The vacuum chamber of a benchtop plasma cleaner hangs from the front panel. Its rear end, and the isolation valve behind it, need a support on the cabinet's floor.

Datum: x from the centre plane, y rearward from the chamber's rear face, z up from the floor.
- Chamber: two M4 threads in its rear face at x ±17, z 61; load about 20 N.
- Valve: front face at y 123.9, with two M4 threads at x ±17, z 92. It weighs about 20 N, centred 25 mm behind that face.
- Floor: painted steel sheet, with four M4 nuts pressed into it at x ±17, y 45 and 98.9.
- Chamber and valve are weldments, clamped to each other. The pair may sit 1.5 mm off in any direction.
- The support must connect the floor electrically to the earthed chamber.
- Room: x ±50; up to z 75 at the chamber and z 115 at the valve.
- Dry indoor air, up to 60 °C.
- Yearly need: 150.

Two upright faces and a floor make this a U of folded sheet: 1.5 mm galvanised steel, laser cut, with two bends. The zinc is left bare, so the part also makes the earth connection. Its front leg lies on the chamber's bare aluminium. The floor is painted, so there the current passes through the washers, the screws and the pressed-in nuts, whose threads must be free of paint.

The legs are 69 and 100 mm high, which ends them 8 mm above the screws' centres. The part is 70 mm wide.

Welded neighbours don't land exactly where they are drawn. All eight holes are therefore 7 mm for M4 screws, which gives (7 - 4)/2 = 1.5 mm of play all round. The holes in the legs take up height, those in the floor take up length, and both take up sideways error. Heavy washers of 12 mm still overlap the hole's edge by 6 - 1.5 - 3.5 = 1 mm at full offset.

Even if the rear leg held the valve alone, the moment would be 20 N x 26 mm = 520 N·mm. Across the holes that gives 6 x 520/(56 x 1.5²) = 25 MPa, which is low for steel.

The part in build123d (millimetres):

```python
"""Cradle."""

from build123d import *

UP = (0, 0, 1)
FRONT = (0, -1, 0)
BACK = (0, 1, 0)
RIGHT = (1, 0, 0)
CUT = Mode.SUBTRACT
BOTH = (-1, 1)
KF_WEB = 3.9
SHEET = 1.5  # also the inside radius of its bends
BEND = 2 * SHEET
FOOT_H = 16
BASE_Z = FOOT_H + SHEET
FLOOR = BASE_Z + SHEET
AXIS_Z = 146
TUBE_L = 165
BACK_T = 12
BACK_Y = TUBE_L + BACK_T
PUMP_Z = 17
STUB_L = {16: 32, 25: 60}
CRADLE_W = 70
CRADLE_X = 17
CRADLE_EDGE = 8
APRON_SCREW_Z = -66
CRADLE_HOLE = 7  # under wide washers: each screw has 1.5 of play all round for the weldment
VALVE = 50
VALVE_SCREW_Z = -52
JOINT_Y = BACK_Y + STUB_L[25] + KF_WEB / 2
VALVE_Y = JOINT_Y + KF_WEB / 2 + STUB_L[25] + VALVE / 2
VALVE_Z = AXIS_Z + PUMP_Z
CRADLE_L = VALVE_Y - VALVE / 2 - BACK_Y


def facing(point, way=UP, across=None):
    return Plane(origin=point, z_dir=way, x_dir=across or (BACK if way[0] else RIGHT))


def at(point, way=UP, across=None):
    """The place of a piece whose own z axis points along way."""
    return Location(facing(point, way, across))


def span(size, middle=0):
    return middle - size / 2, middle + size / 2


def block(xs, ys, zs, mode=Mode.ADD):
    with Locations((min(xs), min(ys), min(zs))):
        Box(*(abs(b - a) for a, b in (xs, ys, zs)), align=Align.MIN, mode=mode)


def rods(d, starts, way, length, mode=Mode.ADD):
    with Locations(*[at(p, way) for p in starts]):
        Cylinder(d / 2, length, align=(Align.CENTER, Align.CENTER, Align.MIN), mode=mode)


def drill(d, starts, way, depth):
    rods(d, starts, way, depth, CUT)


def fold(corner, out, up, length, height, t=SHEET, ears=0):
    """A square bend and its leg. corner: the middle of the sharp outer edge; out: from the web to that edge; ears: how far the leg is longer at each end."""
    plane = Plane(origin=corner, x_dir=out, z_dir=Vector(out).cross(Vector(up)))
    with BuildSketch(plane) as bend:
        with Locations((-2 * t, 2 * t)):
            Circle(2 * t)
            Circle(t, mode=CUT)
        Rectangle(2 * t, 2 * t, align=(Align.MAX, Align.MIN), mode=Mode.INTERSECT)
    extrude(bend.sketch, length / 2, both=True)
    with BuildSketch(plane) as leg:
        with Locations((0, 2 * t)):
            Rectangle(t, height - 2 * t, align=(Align.MAX, Align.MIN))
    extrude(leg.sketch, length / 2 + ears, both=True)


CRADLE_FEET = [(s * CRADLE_X, y) for s in BOTH for y in (45, CRADLE_L - 25)]

chamber_z, valve_z = AXIS_Z + APRON_SCREW_Z - FLOOR, VALVE_Z + VALVE_SCREW_Z - FLOOR
with BuildPart() as cradle:  # carries the chamber's rear end and the isolation valve
    block(span(CRADLE_W), (BEND, CRADLE_L - BEND), (0, SHEET))
    fold((0, 0, 0), FRONT, UP, CRADLE_W, chamber_z + CRADLE_EDGE)
    fold((0, CRADLE_L, 0), BACK, UP, CRADLE_W, valve_z + CRADLE_EDGE)
    drill(CRADLE_HOLE, [(s * CRADLE_X, 0, chamber_z) for s in BOTH], BACK, SHEET)
    drill(CRADLE_HOLE, [(s * CRADLE_X, CRADLE_L, valve_z) for s in BOTH], FRONT, SHEET)
    drill(CRADLE_HOLE, [(x, y, 0) for x, y in CRADLE_FEET], UP, SHEET)

result = cradle.part
```
